This is the structural tub of a folding quadcopter. Datum: ground, midway between the rotors; y forward, z up, mm.

- Arms: eyes with 5.2 bore, at (±21, 29.5) from z 34 to 38.4 and (±17, −41) from z 17 to 21.4. Open, they point 25.5° forward and 20° aft of sideways; they fold 110° aft and 100° forward.
- Forcing an arm open puts up to about 140 N on its stop.
- Detent springs: 4.2 high, tops level with the eyes', bores 2.34, at (±19.6, 48.5) and (±3.9, −27.3); each bears on a fulcrum 5.5 from its bore and presses on a cam on the eye, which reaches 5.1 from the hinge's axis.
- Upper shell: seam at z 23.7 aft, 30 at the waist, 38.7 forward; six 1.4 x 6 screws from below, at the hinges and (±19.7, 56), into 2.9 spigots that enter the posts by 1. Four more 2.9 pegs enter the open stops by 1.5, at (±22.2, 39.4) and (±13.5, −48).
- Belly cover: joint at z 15.9; 1.4 x 4 screws at (±14.3, −15) and (±14.3, 45.6); 1.5 dowels at (±13.5, 3). It holds the battery pack; leads come up from it within x ±7, y 13.6 to 19.
- Circuit board: underside z 29; screws at (±11, 31.5) and (0, −15); a push switch on top at (0, 23.5).
- Camera pins: 3 diameter, y 57, z 15.9, half in this part. The camera tilts from level to 45° down, where its lug at x 7 meets a stop in this part.
- Lamps: boards 16 x 6.5 x 0.8, upright, backs at y 67.4 and −48.6, lower edges at z 33.9 and 18.9. Their lenses, 3 high, 23.9 and 15.9 wide, sit in the rim at nose and tail.
- Dry use; 300,000 a year.

Hinges at two levels, a board and a camera all hang on this part, so it is one ABS injection moulding with 1 mm walls, drawn straight up and down.

Each arm turns on a 5 mm post, which leaves 0.2 mm in the eye. The post top stands 0.2 mm above the eye, so the closing screw cannot clamp the arm. Arm windows are notches open to the rim and need no slide. One end of each is the folded stop. At the open end a thick block backs the wall, because 140 N on a bare edge, 1 mm by 4.4 mm, would be 32 MPa.

Each detent spring gets a 2.4 mm peg, 0.06 mm larger than its bore, and an upright fulcrum behind its blade.

Three posts carry the board, and a bulkhead supports it between them. The camera's bearing is a half-round open at the belly joint, so the mould forms it without a side core. Slots in the floor let warm air from below rise through the body.

The model, in CadQuery:

```python
"""Lower shell."""

import math
import cadquery as cq

WALL = 1.0
SKIN = 1.1  # thickness of the bulkhead
DRAFT = 1.0
PIN_DRAFT = 0.6
LEAD_IN = 0.3
PLAY = 0.1  # a side, between mouldings that run on each other
SCREW_PILOT = 1.1
SCREW_HOLE = 1.6
SCREW_RECESS = 3.1
BOSS_D = 3.2
SHORT_SCREW = 4
FLOOR_Z = 15.9
HIP_Z, WAIST_Z, HEAD_Z = 23.7, 30, 38.7  # the seam between the shells
LEDGE_Z = 32.9  # underside of the shoulders; the folded rear propellers lie below it
SEAM = [(-70, HIP_Z), (-21, HIP_Z), (-17, WAIST_Z), (4, WAIST_Z), (12, HEAD_Z), (90, HEAD_Z)]  # y, z
NOSE_Y, TAIL_Y = 72.5, -52.8
HEAD = [(19.3, 15.8), (26.8, 22.6), (24.7, 57), (15, 71.2)]
HIPS = [(11.5, TAIL_Y), (16.2, -50.4), (17.4, -48.8), (20.8, -47.6), (23.3, -44.8), (23.8, -30.7), (15, -21.5)]
KEEL = [(FLOOR_Z, [(13.4, -49.5), (14.6, -34), (16.4, -20), (16.4, 12), (16.4, 45), (15, 62)]),
        (HIP_Z, [(13.6, -49.7), (14.8, -34), (16.6, -20), (16.6, 12), (16.6, 45), (15.3, 63.5)]),
        (29, [(13.8, -49.9), (18.3, -34), (18.7, -20), (19.1, 12), (18.9, 45), (16, 65)]),
        (HEAD_Z + 2, [(14.1, -50.2), (18.6, -34), (19, -20), (19.4, 12), (19.2, 45), (16.3, 65.4)])]
CHEEK = [(23.3, 65.3), (16, 65.3), (16, 50), (24.6, 50)]  # the scoop beside the nose
NOSE_POST = (19.7, 56, 34.3)
BELLY_SCREWS = [(14.3, -15), (14.3, 45.6)]
BELLY_DOWEL, DOWEL_D = (13.5, 3), 1.5
LEAD_WINDOW = (7, 13.6, 19)  # half width, from y, to y, in the floor
BAFFLE = [(8.4, -31), (15.6, -20.6)]  # the wall behind a rear arm's window
VENT_W, VENT_PITCH = 1.2, 3.2


class Arm:
    def __init__(self, pivot, z, sweep, offset, fold, knee, heel, flare, detent, leaf, peg):
        self.pivot, self.z, self.sweep, self.offset, self.fold = pivot, z, sweep, offset, fold
        self.knee, self.heel, self.flare = knee, heel, flare
        self.detent, self.leaf, self.peg = detent, leaf, peg


FRONT = Arm(pivot=(21, 29.5), z=35, sweep=25.5, offset=2, fold=110, knee=9.5, heel=(0, 4.4), flare=(3.9, -5.2),
            detent=140, leaf=-1, peg=(6.1, 2.7))
REAR = Arm(pivot=(17, -41), z=18, sweep=-20, offset=1.2, fold=100, knee=5.8, heel=(3.3, 3.9), flare=(5.1, -6.6),
           detent=135, leaf=1, peg=(-1, 5.6))
BEAM_W = 9.2
ROOT_H = 3.4
FLARE_FROM = 13
EYE_R, POST_D, SPIGOT_D = 4.2, 5, 2.9
HINGE_PLAY = 2 * PLAY  # across the post and along it
PILOT_D, RELIEVED_D = SPIGOT_D + PLAY, SPIGOT_D + 3 * PLAY  # the two front hinge posts locate the upper shell, the other seats leave room for shrinkage
POST_SEAT, POST_TOP = -0.5, ROOT_H + HINGE_PLAY  # screw seat and top of a hinge post
PEG_L = 1.5
CAM_R = 5.1
LEAF_L = 18
LEAF_T = 1.6
LEAF_H = 4.2
LEAF_FULCRUM = 5.5
LEAF_PEG_D = 2.4
LEAF_NOSE_H = 1.4
LEAF_SEAT = EYE_R + 0.15
LEAF_PRELOAD = 0.45
CAMERA_Y = 57
STUB_PIN_D = 3
STUB_PIN_TO = 12
TILT = 45
CAMERA_BAY = (10.3, 48.3, 24)  # half width, rear wall, roof
TILT_LUG_X = 7
TILT_LUG_R = 8.3
TILT_LUG_H = 1.5
LENS_H, NOSE_LENS_HALF, TAIL_LENS_HALF = 3, 12, 8
LAMP_W = 16
LAMP_T = 0.8
LAMP_LED_Z = 3.3
NOSE_LAMP = (67.4, HEAD_Z - LENS_H / 2 - LAMP_LED_Z)  # y of the board's back, z of its lower edge
TAIL_LAMP = (-48.6, HIP_Z - LENS_H / 2 - LAMP_LED_Z)
BOARD_T = 1.0
FLIGHT_Z = 29
FLIGHT_SCREWS = [(-11, 31.5), (11, 31.5), (0, -15)]
BULKHEAD_Y = 20.3  # carries the flight board beside the switch


def tan(degrees):
    return math.tan(math.radians(degrees))


def both_sides(half):
    """The whole outline, anticlockwise, from its right half."""
    return [*half, *((-x, y) for x, y in reversed(half))]


def pairs(*places):
    return [(side * x, y) for x, y in places for side in (1, -1)]


def oblong(x0, x1, y0, y1):
    x0, x1, y0, y1 = *sorted((x0, x1)), *sorted((y0, y1))
    return [(x0, y0), (x1, y0), (x1, y1), (x0, y1)]


def inset(points, by):
    """A polygon with each side moved inward."""
    corners = list(zip([points[-1], *points], points, [*points[1:], points[0]]))
    way = math.copysign(1, sum(b[0] * c[1] - c[0] * b[1] for _, b, c in corners))
    moved = []
    for a, b, c in corners:
        m, n = (cq.Vector(p[1] - q[1], q[0] - p[0], 0).normalized() for p, q in ((a, b), (b, c)))
        corner = cq.Vector(b[0], b[1], 0) + (m + n) * (way * by / (1 + m.dot(n)))
        moved.append((corner.x, corner.y))
    return moved


def group(shapes):
    """Several shapes as one tool."""
    return cq.Workplane().add(list(shapes))


def at_each(places, *shapes):
    """The shapes, repeated at each place."""
    return group(shape.moved(cq.Location(cq.Vector(place))) for place in places for shape in shapes)


def layers(*sections):
    """A faceted solid through (z, outline) sections."""
    return cq.Solid.makeLoft([cq.Wire.makePolygon([cq.Vector(x, y, z) for x, y in points], close=True) for z, points in sections], True)


def drafted(points, root, tip, draft=DRAFT):
    """The outline at z = root, narrowing toward z = tip."""
    return layers((root, points), (tip, inset(points, abs(tip - root) * tan(draft))))


def rib(x0, x1, y0, y1, root, tip):
    """A rib or pad of these sizes at its tip, which thickens toward its root."""
    return drafted(oblong(x0, x1, y0, y1), tip, root, -PIN_DRAFT)


def turned(*profile):
    """A solid of revolution about z, from (radius, z) corners."""
    return cq.Workplane("XZ").polyline(list(profile)).close().revolve(360, (0, 0, 0), (0, 1, 0)).val()


def post(d, root, tip, lead=0.0, draft=PIN_DRAFT):
    """A boss or pin of diameter d at its tip, with draft and a lead-in chamfer."""
    back = math.copysign(lead, root - tip)
    end = [(d / 2, tip + back), (d / 2 - lead, tip)] if lead else [(d / 2, tip)]
    return turned((0, root), (d / 2 + abs(tip + back - root) * tan(draft), root), *end, (0, tip))


def bore(d, mouth, floor, lead=LEAD_IN):
    """A straight seat or pilot hole with a lead-in at its mouth."""
    return turned((0, mouth), (d / 2 + lead, mouth), (d / 2, mouth + math.copysign(lead, floor - mouth)), (d / 2, floor), (0, floor))


def head_plan(by, z):
    corners = [cq.Vector(x, y, z) for x, y in inset(both_sides(HEAD), by)]
    right, left = corners[:len(HEAD)], corners[len(HEAD):]
    nose = cq.Edge.makeThreePointArc(right[-1], cq.Vector(0, NOSE_Y - by, z), left[0])
    return cq.Wire.assembleEdges([*cq.Wire.makePolygon(left + right).Edges(), nose])


def head_prism(by, low, high, lean):
    """The head's plan, true at the seam, narrowing upward by the angle lean."""
    return cq.Solid.makeLoft([head_plan(by + (z - HEAD_Z) * tan(lean), z) for z in (low, high)], True)


def above_seam():
    outline = [*SEAM, (SEAM[-1][0], 70), (SEAM[0][0], 70)]
    return cq.Workplane("YZ", origin=(-50, 0, 0)).polyline(outline).close().extrude(100)


def hull(sections, by):
    """A tub through layers of half plans; with "by", the room in it, which runs on past the top."""
    (z0, first), *middle, (z1, last) = [(z, both_sides(half)) for z, half in sections]
    if not by:
        return layers((z0, first), *middle, (z1, last))
    share = by / (middle[0][0] - z0)
    floor = [(x + (u - x) * share, y + (v - y) * share) for (x, y), (u, v) in zip(first, middle[0][1])]
    return layers((z0 + by, inset(floor, 1.25 * by)), *((z, inset(points, 1.1 * by)) for z, points in middle), (z1 + 0.5, inset(last, by)))


def camera_bay(by):
    """The notch in the chin in which the camera tilts. It widens downward, through lower shell and belly alike."""
    half, back, roof = CAMERA_BAY
    plan = oblong(-half - by, half + by, back - by, 80)
    return layers((0, inset(plan, -FLOOR_Z * tan(PIN_DRAFT))), (FLOOR_Z, plan), (roof + by, inset(plan, (roof - FLOOR_Z) * tan(PIN_DRAFT))))


def lower_body(by):
    return (
        cq.Workplane(obj=hull(KEEL, by))
        .cut(camera_bay(by))
        .union(head_prism(by, LEDGE_Z + by, HEAD_Z + 1, -3 * DRAFT))
        .union(drafted(inset(both_sides(HIPS), by - tan(4 * DRAFT)), HIP_Z + 1, FLOOR_Z + by, 4 * DRAFT))
    )


def arm_edges(arm):
    """The beam's outer and inner edge."""
    return arm.offset + BEAM_W / 2, arm.offset - BEAM_W / 2


def flare(arm):
    """The curve on which the beam's inner edge widens into the root."""
    return cq.Edge.makeTangentArc(cq.Vector(FLARE_FROM, arm_edges(arm)[1], 0), cq.Vector(-1, 0, 0), cq.Vector(*arm.flare, 0))


class Corner:
    def __init__(self, arm, side, hand):  # hand 1: the arm as drawn, with a clockwise rotor; -1: its mirror image
        self.arm, self.side, self.hand = arm, side, hand


CORNERS = [Corner(FRONT, 1, 1), Corner(FRONT, -1, -1), Corner(REAR, -1, 1), Corner(REAR, 1, -1)]


def heading(c):
    return 90 - c.side * (90 - c.arm.sweep)


def spin(angle):
    return cq.Location(cq.Vector(0, 0, 0), cq.Vector(0, 0, 1), angle)


def in_plan(place, x, y):
    """Where a point of a local frame lies in plan."""
    return (place * cq.Location(cq.Vector(x, y, 0))).toTuple()[0][:2]


def hinge_place(c):
    return cq.Location(cq.Vector(c.side * c.arm.pivot[0], c.arm.pivot[1], c.arm.z)) * spin(heading(c))


def leaf_place(c):
    """The leaf lies square to the line from the hinge to its nose, which reaches into the ramp by the preload."""
    way = c.hand * c.arm.leaf
    peg = (LEAF_SEAT - LEAF_PRELOAD + LEAF_NOSE_H + LEAF_T / 2, way * LEAF_L, ROOT_H - LEAF_H / 2)
    return hinge_place(c) * spin(c.hand * c.arm.detent) * cq.Location(cq.Plane(peg, (0, -way, 0), (0, 0, -way)))


def by_leaf(c, along, off):
    """A place in plan, along the leaf from its peg and off its middle toward the nose."""
    return in_plan(leaf_place(c), along, off)


def on_flank(c, along, off):
    """A place in plan by the root's outer flank with the arm open: along it from the heel, and off it."""
    heel = cq.Vector(*c.arm.heel, 0)
    way = (cq.Vector(c.arm.knee, arm_edges(c.arm)[0], 0) - heel).normalized()
    at = heel + way * along + cq.Vector(-way.y, way.x, 0) * off
    return in_plan(hinge_place(c), at.x, c.hand * at.y)


HINGE_POSTS = [(c.side * c.arm.pivot[0], c.arm.pivot[1], c.arm.z) for c in CORNERS]
NOSE_POSTS = [(side * NOSE_POST[0], *NOSE_POST[1:]) for side in (1, -1)]


def arm_window(c):
    """The notch in which an arm's root swings. Its two ends are the stops."""
    arm = c.arm
    outer, inner = arm_edges(arm)
    curve = [flare(arm).positionAt(t) for t in (0.75, 0.5, 0.25, 0)]
    opened = [(20, outer + 0.03), (arm.knee, outer + 0.03), (arm.heel[0], arm.heel[1] + 0.03)]
    folded = [(-EYE_R, 0), (-EYE_R, arm.flare[1] - 1), (arm.flare[0], arm.flare[1] - 0.3), *((p.x, p.y - 0.03) for p in curve), (19, inner - 0.03), (19, 12)]
    corners = [in_plan(hinge_place(c) * spin(-c.hand * turn), x, c.hand * y) for turn, points in ((0, opened), (arm.fold, folded)) for x, y in points]
    return drafted(corners, arm.z - WALL - PLAY, (HEAD_Z if arm is FRONT else HIP_Z) + 0.3, -PIN_DRAFT)


def lower_notches():
    """All that is cut into the lower shell from its rim: arm windows, lens notches and the scoops in the cheeks."""
    scoops = [drafted([(side * x, y) for x, y in ((22.8, 60), (22.2, 67), (18, 67))], HEAD_Z + 0.3, LEDGE_Z + WALL) for side in (1, -1)]
    lenses = [rib(-NOSE_LENS_HALF, NOSE_LENS_HALF, NOSE_Y - 2.6, NOSE_Y + 2, HEAD_Z + 0.3, HEAD_Z - LENS_H),
              rib(-TAIL_LENS_HALF, TAIL_LENS_HALF, TAIL_Y - 2, TAIL_Y + 1.6, HIP_Z + 0.3, HIP_Z - LENS_H)]
    return group([*(arm_window(c) for c in CORNERS), *scoops, *lenses])


def pin_bearing():
    return cq.Solid.makeCylinder(STUB_PIN_D / 2 + PLAY, 2 * STUB_PIN_TO + 0.6, cq.Vector(-STUB_PIN_TO - 0.3, CAMERA_Y, FLOOR_Z), cq.Vector(1, 0, 0))


def lower_pockets():
    """All that is sunk into the lower shell from below: screw recesses and pilots, cores of the board posts, the camera's bearing."""
    pockets = cq.Workplane()
    for x, y, z in HINGE_POSTS + NOSE_POSTS:
        pockets.add(at_each([(x, y, z)], post(SCREW_RECESS, (LEDGE_Z if y > 0 else FLOOR_Z) - z, POST_SEAT)))
    pockets.add(at_each(pairs(*BELLY_SCREWS), bore(SCREW_PILOT, FLOOR_Z, FLOOR_Z + SHORT_SCREW - WALL + 0.6, 0.2)))
    pockets.add(at_each(FLIGHT_SCREWS, post(1.4, FLOOR_Z, FLIGHT_Z - SHORT_SCREW - 0.8)))
    return pockets.add(pin_bearing())


def hinge_collars():
    """The faces on which the arms' eyes turn, 0.1 above the floor around them and trimmed at the inside of the keel's wall"""
    return at_each(HINGE_POSTS, post(2 * EYE_R - 0.4, -WALL - 2 * PLAY, -WALL, draft=0)).combine().cut(hull(KEEL, WALL))


def lower_buttresses():
    """The blocks that stop the open arms, the bulkhead beside the switch and the bosses for the belly"""
    blocks = cq.Workplane()
    for c, (x, y, z) in zip(CORNERS, HINGE_POSTS):
        (along, off), floor, top = c.arm.peg, z - WALL - 0.5, z + POST_TOP
        peg = [on_flank(c, along, off)]
        blocks = (
            blocks.union(drafted([on_flank(c, *corner) for corner in oblong(along, 13, 0, max(4, off))], top, floor, -PIN_DRAFT))
            .union(at_each(peg, post(POST_D, floor, top)))
            .cut(at_each(peg, bore(RELIEVED_D, top, top - PEG_L - 0.3, 0.2), post(SPIGOT_D - 0.5, top, floor + 0.6)))
            .cut(at_each([(x, y)], post(2 * (CAM_R + HINGE_PLAY), top, floor)))
        )
    return (
        blocks.union(rib(-20, 20, BULKHEAD_Y - SKIN / 2, BULKHEAD_Y + SKIN / 2, FLOOR_Z, FLIGHT_Z))
        .union(at_each(pairs(*BELLY_SCREWS), post(BOSS_D, FLOOR_Z, FLOOR_Z + SHORT_SCREW + 0.7)))
        .intersect(lower_body(WALL / 2))
    )


def leaf_mounts():
    """For each detent leaf a peg on a collar, and a fulcrum behind the blade"""
    mounts = cq.Workplane()
    for c in CORNERS:
        seat, top, back = c.arm.z + ROOT_H - LEAF_H, c.arm.z + ROOT_H, -LEAF_T / 2
        r, grip = LEAF_PEG_D / 2, seat + 2.7
        collar = post(LEAF_PEG_D + 0.8, seat - 0.6, seat, draft=10 * DRAFT)
        peg = turned((0, seat), (r, seat), (r, grip), (r - LEAD_IN, top), (0, top))
        fulcrum, foot = ([by_leaf(c, *corner) for corner in oblong(LEAF_FULCRUM - WALL, LEAF_FULCRUM, back - 3, reach)] for reach in (back, 2.5))
        mounts = (
            mounts.union(at_each([by_leaf(c, 0, 0)], collar, peg))
            .union(group([drafted(fulcrum, seat - PLAY, top, PIN_DRAFT), drafted(foot, seat - PLAY, FLOOR_Z, -PIN_DRAFT)]))
        )
    return mounts.intersect(lower_body(WALL / 2))


floor, ledge = FLOOR_Z + WALL, LEDGE_Z + WALL
bay_half, bay_back, bay_roof = CAMERA_BAY
shell = (
    lower_body(0)
    .union(group(drafted([(side * x, y) for x, y in CHEEK], HEAD_Z, LEDGE_Z, 3 * DRAFT) for side in (1, -1)))
    .cut(lower_body(WALL))
    .cut(above_seam())
    .union(lower_buttresses())
    .cut(lower_notches())
)
for at in HINGE_POSTS + NOSE_POSTS:
    seat = PILOT_D if at in HINGE_POSTS[:2] else RELIEVED_D
    shell = (
        shell.union(at_each([at], post(POST_D, (ledge if at[1] > 0 else floor) - at[2], POST_TOP, 0.2)))
        .cut(at_each([at], bore(seat, POST_TOP, POST_TOP - WALL, 0.2), post(SCREW_HOLE, POST_TOP, POST_SEAT)))
    )
shell = (
    shell.union(hinge_collars())
    .union(leaf_mounts())
    .union(at_each(FLIGHT_SCREWS, post(BOSS_D + 0.2, floor, FLIGHT_Z)))
    .cut(at_each(FLIGHT_SCREWS, bore(SCREW_PILOT, FLIGHT_Z, FLIGHT_Z + BOARD_T - SHORT_SCREW - 0.8, 0.2)))
)
for (back, edge), way, root in ((NOSE_LAMP, 1, ledge), (TAIL_LAMP, -1, floor)):  # slotted posts for the lamp boards
    for side in (1, -1):
        shell = (
            shell.union(rib(side * (LAMP_W / 2 - 1), side * (LAMP_W / 2 + 1.1), back - way * 1.1, back + way * (LAMP_T + 1), root, edge + 3))
            .cut(rib(0, side * (LAMP_W / 2 + PLAY), back, back + way * (LAMP_T + PLAY), edge + 3, edge))
        )
for side in (1, -1):
    baffle = [(side * x, y) for x, y in BAFFLE + [(x - WALL - 0.1, y + 0.4) for x, y in BAFFLE[::-1]]]
    shell = (
        shell.union(drafted(baffle, floor, HIP_Z, PIN_DRAFT))
        .union(rib(side * (NOSE_LENS_HALF - 1), side * NOSE_LENS_HALF, NOSE_Y - 5.5, NOSE_Y - 3.3, ledge, HEAD_Z - 0.5))  # backs the nose lens
        .union(rib(side * (bay_half + 0.5), side * (STUB_PIN_TO + 1.2), CAMERA_Y - 2.6, CAMERA_Y + 2.6, floor, FLOOR_Z + STUB_PIN_D / 2 + 1.1))
    )
lug_top = FLOOR_Z + (TILT_LUG_R + TILT_LUG_H) * math.sin(math.radians(TILT))
shell = (
    shell.union(rib(TILT_LUG_X - 0.6, TILT_LUG_X + 0.6, bay_back - 0.5, CAMERA_Y - 4, bay_roof + 0.3, lug_top + 0.02))  # the camera's stop, looking down
    .cut(lower_pockets())
)

half, near, far = LEAD_WINDOW
lead_window = cq.Workplane(origin=(0, (near + far) / 2, FLOOR_Z)).rect(2 * half, far - near).extrude(WALL).edges("|Z").fillet(1.5)
dowel_holes = cq.Workplane(origin=(0, 0, FLOOR_Z)).pushPoints(pairs(BELLY_DOWEL)).circle(DOWEL_D / 2 + PLAY).extrude(WALL)
vents = cq.Workplane(origin=(0, -3, FLOOR_Z)).rarray(VENT_PITCH, 1, 4, 1).slot2D(14, VENT_W, 90).extrude(WALL)  # the pack's heat leaves through the body

result = shell.cut(lead_window).cut(dowel_holes).cut(vents)
```
